A proximity switch must give one pulse per turn of a gearbox's output shaft. This part holds it on the gearbox.

Take the shaft's axis and the gearbox's side face as datum. The 18 mm shaft stands 27.5 out of the face, and is cut to a half from 5.5 outward. Round it a 30 mm hub turns, 3.5 proud of the face. Two M6 threads, 8 deep, lie in the face 26.5 to one side of the axis, one 26.5 above it and one 26.5 below.

The switch is M12 × 35 with two lock nuts and senses at 4 mm. It comes from the threads' side, points at the axis 16 out from the face, and its tip stays 11 from the axis.

Load: the switch's 35 g, and vibration. The place is dry. 300 a year.

One bend is enough: a foot on the gearbox and a shelf that stands out from it. In 2 mm galvanised sheet it is stiff enough for 35 g and needs no further coating.

The foot starts 18 from the axis, 3 clear of the turning hub, and has 6.6 mm holes at the two threads. The shelf's outer face is 42 from the axis, which leaves room for the M6 heads beside the bend. It reaches 28 out, so nearly 6 mm of sheet remains beyond the switch's hole.

That hole is 12.4, centred 16 out. The switch then reaches 29 past the shelf to its 11 mm spot, and the lock nuts adjust it. Against the full shaft the gap is 2 mm; against the cut half it is 11, far beyond the 4 it can sense.

CAD program (build123d, mm):

```python
"""Sensor bracket. The gearbox's face is z = 0 and the shaft's axis is x = y = 0; out from the face is -z, and the threads lie toward -x."""

import math
from build123d import *

HIGH = (Align.CENTER, Align.CENTER, Align.MAX)
CUT = Mode.SUBTRACT


def sin(degrees):
    return math.sin(math.radians(degrees))


def cos(degrees):
    return math.cos(math.radians(degrees))


def bolt_circle(d, angles=(0, 90, 180, 270)):
    return [(d / 2 * cos(a), d / 2 * sin(a)) for a in angles]


CLEAR = {3: 3.4, 4: 4.5, 5: 5.5, 6: 6.6, 8: 9}
THIN = 1
SKIN = 1.2
SHEET = 2
UPRIGHT_T = 3
PLATE = 5
BEND_R = {THIN: 1.5, SKIN: 1.5, SHEET: 2.5, UPRIGHT_T: 4, PLATE: 5}
SENSOR_D = 12
GEAR_HOLES = bolt_circle(75, (45, 135, 225, 315))
SENSOR_SHELF, SENSOR_REACH = 42, 16


def holes(plane, spots, d, depth):
    """Round holes from a plane down into the piece that is being built."""
    with Locations(plane), Locations(*spots):
        Cylinder(d / 2, depth, align=HIGH, mode=CUT)


def folded(t, *path):
    """The section of a sheet t thick that lies to the left of a path of square bends."""
    ways = [(Vector(b) - Vector(a)).normalized() for a, b in zip(path, path[1:])]
    lefts = [Vector(), *(Vector(-way.Y, way.X) for way in ways), Vector()]
    beside = [Vector(p) + (a + b) * t for p, a, b in zip(path, lefts, lefts[1:])]
    with BuildSketch() as section:
        Polygon(*path, *beside[::-1], align=None)
        for k in range(1, len(path) - 1):
            inside, outside = (beside[k], path[k]) if ways[k - 1].cross(ways[k]).Z > 0 else (path[k], beside[k])
            for corner, radius in ((inside, BEND_R[t]), (outside, BEND_R[t] + t)):
                fillet(section.vertices().sort_by_distance(Vector(corner))[0], radius)
    return section.sketch


with BuildPart() as bracket:
    extrude(Plane.XZ * folded(SHEET, (-18, 0), (-SENSOR_SHELF, 0), (-SENSOR_SHELF, -SENSOR_REACH - 12)), 35, both=True)
    holes(Plane.XY, GEAR_HOLES[1:3], CLEAR[6], SHEET)
    holes(Plane.YZ.offset(SHEET - SENSOR_SHELF), [(0, -SENSOR_REACH)], SENSOR_D + 0.4, SHEET)

result = bracket.part
```
